Between the two side beams of a bag gripper, which are 60 mm high with 410 mm between their inner faces, hangs a guided air cylinder that presses a plate onto the bag with 483 N, and this part carries it. The cylinder offers a flat upright face with four M6 threads, 50 mm apart across the gripper and 32 mm apart in height, centred between the beams and at half their height; its axis lies 24 mm in front of that face, and another cylinder's body begins 26.5 mm behind it. The gripper hangs at the end of a robot arm, where mass is dear, and 240 are needed a year.

The load is small. Taken as a bar held at its ends, the bridge bends with 483 x 0.41 / 4 = 50 N m. A 60 x 20 mm section has 12,000 mm³, so the stress is about 4 MPa and aluminium is ample. Stock flat bar of that size matches the beams' height and needs no outline cut, only sawing to length.

What matters is the room behind. At 20 mm thick the bar leaves 6.5 mm to the other cylinder, and an M6 head is 6 mm high. So the four heads lie in counterbores 7 mm deep, with 13 mm of metal under them.

The 20 mm also gives room for two M8 threads in each end, with a 6 mm spring pin between them to locate the bar. Both ends are milled square to 410 mm, because they set the distance between the beams.

CAD program (FreeCAD, mm):

```python
"""Press bridge, drawn lying on its back: x runs across the gripper, y is up, and the press cylinder's face meets the bar at z = 20."""

import math

import FreeCAD as App
import Part
from FreeCAD import Vector

PITCH = {3: 0.5, 4: 0.7, 5: 0.8, 6: 1, 8: 1.25, 10: 1.5, 12: 1.75, 16: 2, 20: 2.5}
TAP_DRILL = {3: 2.5, 4: 3.3, 5: 4.2, 6: 5, 8: 6.8, 10: 8.5, 12: 10.2, 16: 14, 20: 17.5}
CLEARANCE = {3: 3.4, 4: 4.5, 5: 5.5, 6: 6.6, 8: 9, 10: 11, 12: 13.5, 16: 17.5, 20: 22}
BEAM_H = 60
BEAM_Y = 205
BEAM_SCREW_Z = 16
FRAME_PIN = 6
CROSS_T = 20
PRESS_SCREW_Y = 25
OVER = 4  # how far a tool stands out of the metal
UP = Vector(0, 0, 1)
DOWN = Vector(0, 0, -1)
RIGHT = Vector(1, 0, 0)
LEFT = Vector(-1, 0, 0)


def corners(x, y):
    return [(x, y), (-x, y), (-x, -y), (x, -y)]


def bore(at, along, d, depth):
    """A flat-bottomed tool that enters the metal at a point."""
    return Part.makeCylinder(d / 2, depth + OVER, at - along * OVER, along)


def plain(at, along, d, depth):
    """A drill with its conical tip beyond the full depth."""
    r = d / 2
    tip = Part.makeCone(r, 0, 0.6 * r, at + along * depth, along)
    return bore(at, along, d, depth).fuse(tip)


def tapped(at, along, m, thread):
    """Threads are drawn plain at their major diameter; the drill goes three pitches deeper."""
    drill = plain(at, along, TAP_DRILL[m], thread + math.ceil(3 * PITCH[m]))
    return drill.fuse(bore(at, along, m, thread))


END_HOLES = []
for x, along in ((BEAM_Y, LEFT), (-BEAM_Y, RIGHT)):
    for y in (BEAM_SCREW_Z, -BEAM_SCREW_Z):
        END_HOLES.append(tapped(Vector(x, y, CROSS_T / 2), along, 8, 22))
    END_HOLES.append(plain(Vector(x, 0, CROSS_T / 2), along, FRAME_PIN, 12))

PRESS_SPOTS = corners(PRESS_SCREW_Y, BEAM_SCREW_Z)
PRESS_SUNK = 7  # the heads are sunk, clear of the other cylinder behind the bar
BRIDGE_SEATS = [bore(Vector(x, y, 0), UP, 11, PRESS_SUNK) for x, y in PRESS_SPOTS]
BRIDGE_HOLES = END_HOLES + [bore(Vector(x, y, CROSS_T), DOWN, CLEARANCE[6], CROSS_T + 1) for x, y in PRESS_SPOTS]


def make_press_bridge():
    bar = Part.makeBox(2 * BEAM_Y, BEAM_H, CROSS_T, Vector(-BEAM_Y, -BEAM_H / 2, 0))
    for tool in BRIDGE_SEATS + BRIDGE_HOLES:
        bar = bar.cut(tool)
    return bar.removeSplitter()


result = make_press_bridge()
Part.show(result)
```
